We need the member that ties the two side plates of a tracked mower together under its track drives. 300 a year.

Datum: the mid-plane between the plates, at the underside of the two drive beams.

- The plates' inner faces stand at ±330 mm.
- The beams run lengthwise and rest on this member from 230 to 330 mm out on each side.
- Each beam brings in a track's pull of up to 1,300 N. It acts lengthwise, 122 mm above the datum.
- A 12 mm motor cable must cross the machine protected by this member. It comes and goes from above, 150 to 220 mm from the mid-plane, through rubber grommets for 20 mm holes.
- Room: 48 mm downward and 70 mm lengthwise. A deck moves up and down close by.

It lives in mud, water and wet grass.

The member has to resist bending and twist, and hide a cable, so a closed hollow section suits it: 40 × 40 × 3 in S235, sawn square to 660 mm and welded between the plates.

Each pull enters 50 mm from a plate: 1,300 × 50 = 65 N m, or 13 MPa on a section modulus of about 5 cm³. The pull also acts 142 mm above the tube's axis. That twist of 185 N m gives 185,000 / (2 × 37² × 3) = 23 MPa. Both are low for S235.

Two 20 mm holes in the top wall, 182 mm either side of the middle, take the grommets. They lie clear of the beams. A 6 mm hole in the middle of the bottom wall lets water out and vents the tube during welding.

CAD program (build123d, mm):

```python
"""Cross tube. Its origin is the middle of its axis, 20 mm below the datum; z runs across the machine and y points up."""

import math
from functools import cache
from build123d import *

SIDES = (-1, 1)
INNER_Y = 330
CROSS_TUBE = (40, 40, 3)
CROSS_GROMMET_Y = 182
CROSS_GROMMET = (20, 15, 25)


def corner_arcs(corners, closed):
    """Lines through corners (point, radius), with an arc at each that has a radius."""
    ends = []
    for k, (here, radius) in enumerate(corners):
        if not radius:
            ends.append((here, None, here))
            continue
        back, on = (corners[k - 1][0] - here).normalized(), (corners[(k + 1) % len(corners)][0] - here).normalized()
        half = math.radians(back.get_angle(on)) / 2
        middle = here + (back + on).normalized() * (radius / math.sin(half) - radius)
        ends.append((here + back * (radius / math.tan(half)), middle, here + on * (radius / math.tan(half))))
    edges = []
    for k, (start, middle, end) in enumerate(ends):
        if middle is not None:
            edges.append(Edge.make_three_point_arc(start, middle, end))
        following = ends[(k + 1) % len(ends)][0]
        if (closed or k < len(ends) - 1) and (following - end).length > 1e-6:
            edges.append(Edge.make_line(end, following))
    return Wire(edges)


def outline(*corners):
    """A face through corners (x, y) or (x, y, radius)."""
    if sum(a[0] * b[1] - a[1] * b[0] for a, b in zip(corners, corners[1:] + corners[:1])) < 0:
        corners = corners[::-1]
    return Face(corner_arcs([(Vector(c[0], c[1]), c[2] if len(c) > 2 else 0) for c in corners], True))


def holes(diameter, points):
    """Circles to cut."""
    return [Face(Wire.make_circle(diameter / 2, Plane((x, y, 0)))) for x, y in points]


def box_section(w, h, wall):
    """Hollow section, outside corners of 1.5 walls."""
    outer = outline(*[(a * w / 2, b * h / 2, 1.5 * wall) for a, b in ((-1, -1), (1, -1), (1, 1), (-1, 1))])
    return outer - outline(*[(a * (w / 2 - wall), b * (h / 2 - wall), 0.5 * wall) for a, b in ((-1, -1), (1, -1), (1, 1), (-1, 1))])


CUT_AWAY = Mode.SUBTRACT


@cache
def make_cross_tube():
    with BuildPart() as tube:
        extrude(box_section(*CROSS_TUBE), amount=INNER_Y, both=True)
        with Locations(Plane.XZ.offset(CROSS_TUBE[1] / 2)):
            Hole(3, CROSS_TUBE[2] + 1)  # drain
        with BuildSketch(Plane.XZ.offset(-CROSS_TUBE[1] / 2)):
            add(holes(CROSS_GROMMET[0], [(0, s * CROSS_GROMMET_Y) for s in SIDES]))
        extrude(amount=CROSS_TUBE[2] + 1, mode=CUT_AWAY)
    return tube.part


result = make_cross_tube()
```
